Two carbon brushes side by side have to be pressed down through a rotating disc, each by its own force: about 8 N when new, and still 4 N after 4 mm of wear. At about that point the pressing must end, so that a spent brush isn't driven further.

Measure from the line through both brush centres and from the disc's top face. A pad 32.2 mm wide and 14.2 mm deep stands 12 mm high, its middle 43 mm from the brush line, with two M4 threads 17 mm apart; the washers under their screws are 9 mm across. The brushes are 16.1 mm apart. Their crowned heads reach 6.6 mm above the disc, and a copper rope 2.5 mm thick rises from the centre of each and loops away from the pad. The ropes are to carry the current, not the spring. Under the brushes the disc has a notch 10 mm wide.

An earthed deck hangs 20 mm above the pad. The place is warm and dry. Plan for 480 a year.

One leaf serves both brushes. A 2 mm slit divides it into fingers 15 mm wide, so each brush is followed on its own. It is laser cut and bent from 0.4 mm stainless spring strip, which conducts far worse than the copper ropes and so leaves the current to them.

Fitted, the fingers slope down 10° from a bend 30 mm before the brush line. They are bent 18° steeper, which gives about 9.4 mm of deflection at the brush. At 3 × 190,000 × 0.08/38.5³ = 0.8 N/mm that makes about 7.5 N, and 4.3 N after 4 mm of wear; to be tested. The stress at the clamped edge is 6 × 7.5 × 38.5/(16 × 0.4²) = 680 MPa, which calls for spring-hard strip.

Each finger is forked by an open slot 3.5 mm wide, which clears the rope. The prongs run 9 mm past the brush line, beyond the notch's edge. Their tips start 5.1 mm above the disc and land on it after 5.1 × 30/39 = 3.9 mm of wear.

The part in CadQuery (millimetres):

```python
"""Brush spring, drawn as fitted; before fitting, its bend is 18 degrees steeper. A finger for each brush, forked round its rope.
The origin lies midway between the brushes, level with the pad's top, 12 above the disc. The tips land on the disc when about 4 of the brush are worn away."""

import math
import cadquery as cq

CLEAR = {3: 3.4, 4: 4.5, 5: 5.5, 6: 6.6, 8: 9, 10: 11, 12: 13}
LEAF_PAD = 12
BRUSH_W = 16
BRUSH_PLAY = 0.1
LEAF_T, LEAF_W, LEAF_SLIT, LEAF_FORK, LEAF_ANGLE, LEAF_BEND_R = 0.4, 32, 2, (3.5, 13), 10, 2
LEAF_ROOT = 14
LEAF_ROOT_Y = -43
LEAF_BEND_Y = -30
LEAF_TIP_Y = 9
LEAF_PITCH = 17
LEAF_SLOPE = math.tan(math.radians(LEAF_ANGLE))


def pair(pitch):
    return [-pitch / 2, pitch / 2]


angle = math.radians(LEAF_ANGLE)
root_y = LEAF_ROOT_Y - LEAF_ROOT / 2
tip_z = (LEAF_BEND_Y - LEAF_TIP_Y) * LEAF_SLOPE
bend_top_y = LEAF_BEND_Y + LEAF_T * math.tan(angle / 2)

leaf = (
    cq.Workplane("YZ")
    .polyline([
        (root_y, 0),
        (LEAF_BEND_Y, 0),
        (LEAF_TIP_Y, tip_z),
        (LEAF_TIP_Y + LEAF_T * math.sin(angle), tip_z + LEAF_T * math.cos(angle)),
        (bend_top_y, LEAF_T),
        (root_y, LEAF_T),
    ])
    .close()
    .extrude(LEAF_W / 2, both=True)
    .edges("|X").edges(cq.selectors.NearestToPointSelector((0, LEAF_BEND_Y, 0)))
    .fillet(LEAF_BEND_R)
    .edges("|X").edges(cq.selectors.NearestToPointSelector((0, bend_top_y, LEAF_T)))
    .fillet(LEAF_BEND_R + LEAF_T)
)

openings = (
    cq.Workplane("XY")
    .slot2D(-2 * LEAF_ROOT_Y - LEAF_ROOT, LEAF_SLIT, 90)
    .pushPoints([(x, LEAF_TIP_Y) for x in pair(BRUSH_W + BRUSH_PLAY)])
    .slot2D(2 * LEAF_FORK[1], LEAF_FORK[0], 90)
    .pushPoints([(x, LEAF_ROOT_Y) for x in pair(LEAF_PITCH)])
    .circle(CLEAR[4] / 2)
    .extrude(LEAF_PAD, both=True)
)

result = leaf.cut(openings)
```
